- The surface a person sits on, in a portable seat placed on a bench plank.
- Datum: plank top, seat's middle, directly below the backrest hinge; y runs forward.
- Two side rails, 19 mm tube, at x = ±241 and z = 88. Steel brackets cover them up to y = 75; they begin to bend down at y = 343, with a 38 mm radius.
- Two 19 mm cross tubes at z = 11, at y = 42 and y = 436. Runners of the same tube join them at x = ±140.
- Arm supports clamp over each rail from y = 199 to 265, with upright 4.8 mm rivets at y = 217 and 247.
- Woven tape, 0.3 mm thick, is folded round the cloth's cut edges at the four corners and at the sleeves' ends, where it lies between cloth and tube.
- A 1,470 N sitter must stay off the plank. Each rail is then pulled with about 1,500 N.
- No hard bar under the thighs. Rain and sun.
- 60,000 a year.

Hung from high rails and low cross tubes, a single cloth forms a saddle and needs no high bar at its front edge. I cut it from 600 denier polyester, 0.5 mm thick, as a cross with four arms. Each arm wraps its tube and is sewn back on itself with a 10 mm lap.

The middle hangs 56 mm above the plank, which is the room it has to sag. The rail sleeves run from y = 88 to 348, clear of the brackets. The last 5 mm lie on the start of the bend, where the tube has dropped only 0.3 mm. Over 260 mm, 1,500 N is about 5.8 N per mm of seam. The sleeves run unbroken under the arm supports, with 6 mm holes for the rivets, so no length of the seam is lost.

The front and rear arms are 244 mm wide and pass between the runners. Corners of 30 mm radius keep tears from starting where the arms meet.

The model, in CadQuery:

```python
"""Seat sling. One cross-shaped cloth with a sleeve on each of its four arms. The rail sleeves run unbroken under the saddles, which are the arm supports clamped over the rails, and are punched for their rivets."""

from math import atan2, copysign, cos, degrees, radians, sin
import cadquery as cq

TUBE = 19
TUBE_R = TUBE / 2
RAIL_X, RAIL_Z, BASE_Z = 241, 88, 11
REAR_Y = 42
FRONT_Y = 436
SWIVEL_Y = 232
SADDLE_RIVETS = 30
CLOTH, LAP, SEAM_R, SEAM_GAP, CLOTH_HOLE = 0.5, 10, 6, 0.7, 6
TAPE_THICK = 0.3
SLING_Z, SLING_REAR, SLING_FRONT, FLAP_X, CORNER_R = 56, 88, 348, 122, 30
WING_R, WING_TAIL, REAR_FLAP_R, FRONT_FLAP_R, FLAP_TAIL = 55, 28, 30, 60, 50
SLEEVE_R = TUBE_R + TAPE_THICK
SADDLE_YS = [SWIVEL_Y + e * SADDLE_RIVETS / 2 for e in (1, -1)]
SIDES = (1, -1)


def beside(place, distance):
    """The point at a distance to the left of a place (x, y, heading)."""
    x, y, heading = place
    return x - distance * sin(heading), y + distance * cos(heading)


def draw(sketch, points):
    """A straight to one point, or an arc through two."""
    return sketch.lineTo(*points[0]) if len(points) == 1 else sketch.threePointArc(*points)


def strip(plane, start, steps, lo, hi):
    """Sheet whose section on the plane follows straights and (angle, radius) turns to the left from start.
    The cloth lies on the left of that line, and runs from lo to hi along the plane's normal."""
    at = (*start, 0)
    legs = []
    for step in steps:
        x, y, heading = at
        if isinstance(step, tuple):
            r = copysign(step[1], step[0])
            centre = beside(at, r)
            headings = [heading + radians(step[0]) * f for f in (0.5, 1)]
            leg = [at] + [(*beside((*centre, h), -r), h) for h in headings]
        else:
            leg = [at, (x + step * cos(heading), y + step * sin(heading), heading)]
        legs.append(leg)
        at = leg[-1]

    sketch = cq.Workplane(plane).workplane(offset=lo).moveTo(*start)
    for leg in legs:
        sketch = draw(sketch, [beside(p, 0) for p in leg[1:]])
    sketch = sketch.lineTo(*beside(at, CLOTH))
    for leg in reversed(legs):
        sketch = draw(sketch, [beside(p, CLOTH) for p in reversed(leg[:-1])])
    return sketch.close().extrude(hi - lo)


def tangent(start, radius, centre, wrap):
    """From start, heading along +x: the turn (of that signed radius) and the straight that end on a circle round centre (of signed radius wrap)."""
    dx, dy = centre[0] - start[0], centre[1] - start[1] - radius
    run = (dx * dx + dy * dy - (wrap - radius) ** 2) ** 0.5
    return degrees(atan2(dy, dx) - atan2(wrap - radius, run)), run


def round_tube(tail):
    """Round a tube, back at the angle tail to the cloth's underside, and along it for the seam."""
    a = radians(tail)
    return [(-180 - tail, SLEEVE_R), (SLEEVE_R * (1 + cos(a)) - SEAM_GAP - SEAM_R * (1 - cos(a))) / sin(a), (tail, SEAM_R), LAP]


def sling():
    """The sling's uncut cloth: a middle, two wings that rise to the rails, and two flaps that drop to the cross tubes.
    The edge runs straight to the rail's bend"""
    half, rear, front = FLAP_X + 0.6 * CORNER_R, SLING_REAR - 0.2 * CORNER_R, SLING_FRONT + 0.2 * CORNER_R
    rise, run = tangent((half, SLING_Z), WING_R, (RAIL_X, RAIL_Z), -SLEEVE_R)
    middle = strip("XZ", (-half, SLING_Z), [2 * half], -front, -rear)
    wing = strip("XZ", (half, SLING_Z), [(rise, WING_R), run, *round_tube(WING_TAIL)], -front, -rear)
    cloth = middle.union(wing).union(wing.mirror("YZ"))
    for end, edge, tube, radius in ((1, front, FRONT_Y, FRONT_FLAP_R), (-1, rear, REAR_Y, REAR_FLAP_R)):
        drop, run = tangent((end * edge, SLING_Z), -radius, (end * tube, BASE_Z), -SLEEVE_R)
        plane = cq.Plane(origin=(0, 0, 0), xDir=(0, end, 0), normal=(end, 0, 0))
        cloth = cloth.union(strip(plane, (end * edge, SLING_Z), [(drop, radius), run, *round_tube(FLAP_TAIL)], -half, half))
    return cloth


# What is cut away at the sling's four corners
corners = (
    cq.Workplane("XY", origin=(0, 0, -TUBE))
    .pushPoints([(s * (FLAP_X + RAIL_X), y) for s in SIDES for y in (SLING_FRONT + RAIL_X, SLING_REAR - RAIL_X)])
    .rect(2 * RAIL_X, 2 * RAIL_X)
    .extrude(2 * RAIL_Z)
    .edges("|Z")
    .fillet(CORNER_R)
)

rivet_holes = (
    cq.Workplane("XY", origin=(0, 0, RAIL_Z - TUBE))
    .pushPoints([(s * RAIL_X, y) for s in SIDES for y in SADDLE_YS])
    .circle(CLOTH_HOLE / 2)
    .extrude(2 * TUBE)
)

result = sling().cut(corners).cut(rivet_holes)
```
